Four upright power capacitors stand at the bottom of a wall cabinet on a support that hangs from its steel mounting plate and also earths them through their M12 x 16 mm studs. Measured from the support's centre line and the plate's face, the two 75 mm cans (2.07 kg together) stand at -95 and 25 mm, 152 mm out, and the two 100 mm cans (3.57 kg together) at -35 and 85 mm, 62 mm out; the plate has M6 threads 126 mm either side of the centre line, 25 and 95 mm above the level on which the cans stand. Cables leave 145 mm on either side, the cabinet's floor is 53.8 mm below that level, and the cans' nuts must be reached from the front with a flat spanner; 1,000 a year, for dry air up to 55 C.

The cans pull the shelf forward and down. Their moment at the plate is 9.81 x (2.07 kg x 0.152 m + 3.57 kg x 0.062 m) = 5.3 N m. Over bolt rows 70 mm apart that is 75 N, shared by the two upper bolts.

One piece of 2 mm galvanised sheet, laser-cut and folded, does the whole job. Its bare zinc also earths the studs, which paint would prevent.

The floor is 284 mm wide and 200 mm deep. Cheeks carry it at both sides, 110 mm high near the plate, where the bending is greatest, and sloping to 18 mm at the front. Their ears turn inward and take the four bolts, driven from the front before the cans go in.

The back edge folds down 16 mm and bears on the plate. The front edge folds up instead, to 12 mm, because a lip hanging there would bar the spanner from the nuts.

The part in build123d (millimetres):

```python
"""Capacitor shelf. The back edge folds down and the front one up, which leaves a spanner its way to the nuts; the cheeks have ears that bolt to the plate.

Drawn with y up from the level on which the cans stand and z out from the plate's face; STEPS_X, SHELF_X and SHELF_LEVEL count from the cabinet's middle."""

from build123d import *

PLATE_T = 2
FIRST_STEP_X, STEP_PITCH = -68, 60
STEPS_X = [FIRST_STEP_X + STEP_PITCH * i for i in range(4)]
SHELF_LEVEL, SHELF_X, SHELF_W, SHELF_D, SHELF_LIP, SHELF_KERB = -290, 27, 284, 200, 16, 12
CHEEK_H, CHEEK_LOW, EAR_W, SHELF_BOLT_INSET, SHELF_BOLT_LEVELS = 110, 18, 26, 16, (25, 95)
CAN_HOLE = 13
SMALL_CAN, LARGE_CAN = dict(kvar=10, d=75, out=152), dict(kvar=20, d=100, out=62)
CANS = [SMALL_CAN, LARGE_CAN, SMALL_CAN, LARGE_CAN]
CLEARANCE = {3: 3.4, 4: 4.5, 5: 5.5, 6: 7}
CUT = Mode.SUBTRACT
BOTH = (-1, 1)


def discs(z, d, *centres):
    """Circles on the level z."""
    with BuildSketch(Plane.XY.offset(z)) as sketch:
        with Locations(*(centres or [(0, 0)])):
            Circle(d / 2)
    return sketch.sketch


def outline(plane, *corners):
    """A polygon that faces the way of its plane."""
    area = sum(a[0] * b[1] - a[1] * b[0] for a, b in zip(corners, corners[1:] + corners[:1]))
    with BuildSketch(plane) as sketch:
        Polygon(*(corners if area > 0 else corners[::-1]), align=None)
    return sketch.sketch


def folded(plane, t, *middle):
    """The section of a sheet along its middle line, bent with an inner radius of one thickness."""
    points = [Vector(p) for p in middle]
    ways = [(b - a).normalized() for a, b in zip(points, points[1:])]
    turns = list(zip(ways[:1] + ways, ways + ways[-1:]))
    shifts = [Vector(-(a + b).Y, (a + b).X) * (t / 2 / (1 + a.dot(b))) for a, b in turns]
    sides = {side: [p + s * side for p, s in zip(points, shifts)] for side in BOTH}
    with BuildSketch(plane) as sketch:
        Polygon(*sides[-1], *sides[1][::-1], align=None)
        for side in BOTH:
            for corner, (a, b) in list(zip(sides[side], turns))[1:-1]:
                fillet(sketch.vertices().sort_by_distance(corner)[0], t if a.cross(b).Z * side > 0 else 2 * t)
    return sketch.sketch


def mirrored(*half):
    """Points on the right, led by their images on the left."""
    return [(-x, y) for x, y in half[::-1]] + list(half)


SHELF_BOLTS = [(SHELF_X + side * (SHELF_W / 2 - SHELF_BOLT_INSET), SHELF_LEVEL + up) for side in BOTH for up in SHELF_BOLT_LEVELS]

t, mid, bend, cheek = PLATE_T, PLATE_T / 2, 2 * PLATE_T, (SHELF_W - PLATE_T) / 2
with BuildPart() as shelf:
    lips = folded(Plane.YZ, t, (-SHELF_LIP, mid), (-mid, mid), (-mid, SHELF_D - mid), (SHELF_KERB, SHELF_D - mid))
    extrude(lips, amount=SHELF_W / 2 - bend - SHELF_LIP, both=True)
    extrude(folded(Plane.XY.offset(bend), t, *mirrored((cheek, -mid), (cheek, CHEEK_H))), amount=SHELF_D - 2 * bend)
    extrude(outline(Plane.YZ, (CHEEK_H, EAR_W), (CHEEK_H, SHELF_D - bend), (CHEEK_LOW, SHELF_D - bend)), amount=SHELF_W, both=True, mode=CUT)
    for side in BOTH:
        ear = folded(Plane.XZ.offset(-CHEEK_H), t, (side * (SHELF_W / 2 - EAR_W), mid), (side * cheek, mid), (side * cheek, EAR_W))
        extrude(ear, amount=CHEEK_H - 3 * bend)
    with BuildSketch(Plane.XZ):
        with Locations(*[(x - SHELF_X, can["out"]) for x, can in zip(STEPS_X, CANS)]):
            Circle(CAN_HOLE / 2)
    extrude(amount=t, mode=CUT)
    extrude(discs(0, CLEARANCE[6], *[(x - SHELF_X, y - SHELF_LEVEL) for x, y in SHELF_BOLTS]), amount=t, mode=CUT)

result = shelf.part
```
